- Hangs a spray pump under the nose of a drone's plastic tank.
- Datum: the tank's flat underside, midway between its four M4 inserts; x right, y to the tail, z up.
- Inserts at x ±11, y ±12. The tank shrinks unevenly, so they stray by up to 1.1 mm across the pattern. Washers are 9 mm across.
- The flat reaches only 27 mm to each side and 15 mm forward; beyond that the tank slopes up. To the rear it also ends after 27 mm, but there the tank's wall comes down, leaning back: it is at y 35.8 at z -9 and at y 38.2 at z -13.
- The pump weighs 0.39 kg. Its foot plate has M4 screws at x ±33, y ±29.5, entering from below through rubber buffers, and the buffers' tops are at z -15.
- The pump must go on and off from below with one tool.
- Vibration, leaking spray, rinsing.
- 300 wanted yearly.

The pump's screws stand 66 mm apart, wider than the tank's flat, so the bracket has to step down and out. A hat section does that: 2 mm 5052 sheet, laser-cut and bent four times, with no tooling of its own. This alloy bends to a 2 mm inside radius without cracking and resists the spray.

The top is 44 mm wide and 38 mm long. It lies on the flat, and only its front edge passes it, where the tank slopes away. The feet lie 15 mm lower and are 84 mm wide over all and 72 mm long, enough to surround the pump's screws. The step also leaves room for the upper screws' heads above the pump.

The two uprights and their lower bends end at y ±33, 3 mm short of the feet at each end. If they were as long as the feet, their rear upper corners, at y 36 and z -9, would reach 0.2 mm into the wall behind the flat, and would chafe it. Cut back, the bracket clears the wall by nearly 2 mm, and the flat of the feet keeps its full length. Both ends are alike, so the bracket fits either way round.

The upper holes are 5.5 mm for M4 screws, which takes up the inserts' straying, and the 9 mm washers still cover them. The feet have 5.4 mm holes for pressed-in nuts, so the pump's screws need no spanner above.

The part in FreeCAD (millimetres):

```python
"""Pump bracket. A hat section that hangs from z = 0; its feet are longer than its top."""

import FreeCAD as App
import Part
from FreeCAD import Vector


def corners(x, y):
    return [(x, y), (-x, y), (-x, -y), (x, -y)]


def mirrored(half):
    """A closed outline from its right half."""
    return [*half, *((-x, *rest) for x, *rest in reversed(half) if x)]


def prism(points, way):
    """A closed outline of points, extruded along way."""
    return Part.Face(Part.makePolygon([*points, points[0]])).extrude(way)


def hole(start, way, diameter, depth):
    return Part.makeCylinder(diameter / 2, depth, Vector(*start), Vector(*way))


PUMP_Y = -185
HANGER_SCREWS = [(x, PUMP_Y + y) for x, y in corners(11, 12)]
HANGER_HOLE = 5.5
HANGER_T, HANGER_R, HANGER_DROP = 2, 2, 15  # pump bracket
HANGER_LEG, HANGER_FOOT, HANGER_TOP_L, HANGER_FOOT_L = 22, 42, 38, 72
HANGER_LEG_L = 66  # uprights and lower bends end short of the feet, clear of the tank's wall
PUMP_SCREWS = corners(33, 29.5)
CLINCH_HOLE = 5.4

t, r, low = HANGER_T, HANGER_R, -HANGER_DROP
half = [(HANGER_LEG, 0, r + t), (HANGER_LEG, low + t, r), (HANGER_FOOT, low + t), (HANGER_FOOT, low), (HANGER_LEG - t, low, r + t), (HANGER_LEG - t, -t, r)]
side = [(HANGER_FOOT_L / 2, low), (HANGER_FOOT_L / 2, low + t + r + 2), (HANGER_TOP_L / 2, -t - r - 1), (HANGER_TOP_L / 2, 0)]

# hat section along y, with (x, z, r) corners rounded
section = mirrored(half)
bracket = prism([Vector(p[0], -HANGER_FOOT_L, p[1]) for p in section], Vector(0, 2 * HANGER_FOOT_L, 0))
for x, z, radius in (p for p in section if len(p) == 3):
    bend = [e for e in bracket.Edges if e.CenterOfMass.distanceToPoint(Vector(x, 0, z)) < 0.001]
    bracket = bracket.makeFillet(radius, bend)

# side outline
width = HANGER_FOOT + 1
bracket = bracket.common(prism([Vector(-width, y, z) for y, z in mirrored(side)], Vector(2 * width, 0, 0)))

cuts = []
notch_x, notch_y = 2 * (HANGER_LEG + r), HANGER_FOOT_L - HANGER_LEG_L
for y in (HANGER_FOOT_L / 2, -HANGER_FOOT_L / 2):
    cuts.append(Part.makeBox(notch_x, notch_y, 2 * HANGER_DROP, Vector(-notch_x / 2, y - notch_y / 2, low - HANGER_DROP)))
for x, y in HANGER_SCREWS:
    cuts.append(hole((x, y - PUMP_Y, 0), (0, 0, -1), HANGER_HOLE, t))
for x, y in PUMP_SCREWS:
    cuts.append(hole((x, y, low), (0, 0, 1), CLINCH_HOLE, t))

result = bracket.cut(cuts).removeSplitter()
Part.show(result)
```
